A sheet-metal chute leads tomatoes from a lift to a crate, and hangs beside the cart's post. Design what holds it there.

In mm, x runs to the rear from the front axle, y from the cart's middle and z from the floor. The post's side face lies at y = 30, from x -8 to 52. Its two upright slots, at x 7 and 37, take M6 nuts at any height. The underside of the chute's floor passes through x -12, z 612 and falls to the rear at 17°. The chute spans y 50 to 136. Its floor has two 4.5 mm holes at y 68, which lie 62 and 186 along the slope from that point, and it must come off for washing from above. Under the floor, 40 along the slope at y 61 and 125, hang the M4 nuts of a soft lip that ends at 48.

Somebody will lean on the chute's far end: take 50 N at x 397, mid-width. The site is damp. 30 a year.

The post offers an upright face and the chute a sloping floor, so one sheet with a single fold joins them. The web lies flat on the post and the flange lies under the chute. The fold follows the 17° slope, which needs no twist or second bend.

I use 2 mm 5052, laser-cut, folded and powder coated. Two 6.6 mm holes at z 560 take M6 screws into the slots. The flange is 172 mm long and reaches to y 80, past the chute's holes. Its two 5.4 mm holes take pressed-in M4 nuts, so the chute unscrews from above.

With 50 N at the far end, the web just behind the post sees 50 x 345 = 17 N m on a height of about 57 mm, or 16 MPa. Sideways, the fold has no hold behind the post, so 50 N x 63 mm = 3.2 N m twists the web and bends it across its two screws. There 56 mm less two holes leaves 43 mm of sheet, which sees about 110 MPa. 5052-H32 yields at about 160 MPa, so it holds, but only 1.5 times over.

Along their upright slots the screws hold by friction alone. 50 N x 375 mm over the 30 mm between them is 625 N, and with half the load the rear one must hold 650 N. Tighten both to 6 N m: that clamps with about 5 kN, and holds 750 N at a friction of 0.15.

CAD program (CadQuery, mm):

```python
"""Chute bracket, drawn along the chute.

x runs down the slope from the brief's point at x -12, z 612; y is the brief's; z stands square to the chute's floor, whose underside is z = 2.
"""

import math
import cadquery as cq

CLEAR = {1.6: 1.8, 3: 3.4, 4: 4.5, 5: 5.5, 6: 6.6, 8: 9}  # ISO 273 medium holes
K_FACTOR = 0.38
SERIES_30_CELL = 30
COLUMN = 60
COLUMN_X = -8  # the post's front edge
POST_X = COLUMN_X + COLUMN / 2
POST_SLOTS = (-SERIES_30_CELL / 2, SERIES_30_CELL / 2)
CHUTE_AT = (-12, 612)
CHUTE_SLOPE = 17
LIP_X = (4, 48)
CHUTE_BRACKET, CHUTE_SCREWS, CHUTE_SCREW_Y, CHUTE_BRACKET_Z = 2, (62, 186), 68, 560


def allowance(t, angle=90):
    """The flat length of a bend whose inside radius is the thickness."""
    return math.radians(abs(angle)) * (1 + K_FACTOR) * t


def setback(t, angle=90):
    """From a bend's outer corner to its line in the flat."""
    return 2 * t * math.tan(math.radians(abs(angle) / 2)) - allowance(t, angle) / 2


CHUTE_FRAME = cq.Location((CHUTE_AT[0], 0, CHUTE_AT[1]), (0, 1, 0), CHUTE_SLOPE)
CHUTE_WEB = (LIP_X[1] + 2, 222)

t = CHUTE_BRACKET
face = COLUMN / 2  # the web's outer face, against the post
back = CHUTE_SCREW_Y + 12
edge = t - setback(t) - 6  # where the web starts to widen


def on_web(x, z):
    """A point of the brief's side view, on the folded web."""
    p = (CHUTE_FRAME.inverse * cq.Location((x, 0, z))).toTuple()[0]
    return p[0], t + p[2]


# The floor flange and the bend
flange = (
    cq.Workplane("YZ", origin=(CHUTE_WEB[0], 0, 0))
    .moveTo(back, t)
    .lineTo(face + 2 * t, t)
    .tangentArcPoint((face, -t), relative=False)
    .lineTo(face, edge)
    .lineTo(face + t, edge)
    .lineTo(face + t, -t)
    .tangentArcPoint((face + 2 * t, 0), relative=False)
    .lineTo(back, 0)
    .close()
    .extrude(CHUTE_WEB[1] - CHUTE_WEB[0])
    .edges("|Z and >Y")
    .fillet(4)
    .copyWorkplane(cq.Workplane("XY", origin=(0, 0, t)))
    .pushPoints([(x, CHUTE_SCREW_Y) for x in CHUTE_SCREWS])
    .hole(5.4)
)

# The web, down to the post
web = (
    cq.Workplane("XZ", origin=(0, face + t, 0))
    .polyline([
        (CHUTE_WEB[0], edge),
        on_web(COLUMN_X + 4, CHUTE_BRACKET_Z + 20),
        on_web(COLUMN_X + 4, 535),
        on_web(190, 535),
        (CHUTE_WEB[1], edge),
    ])
    .close()
    .extrude(t)
    .edges("|Y and (not >Z)")
    .fillet(4)
    .copyWorkplane(cq.Workplane("XZ", origin=(0, face, 0)))
    .pushPoints([on_web(POST_X + x, CHUTE_BRACKET_Z) for x in POST_SLOTS])
    .hole(CLEAR[6])
)

result = flange.union(web)
```
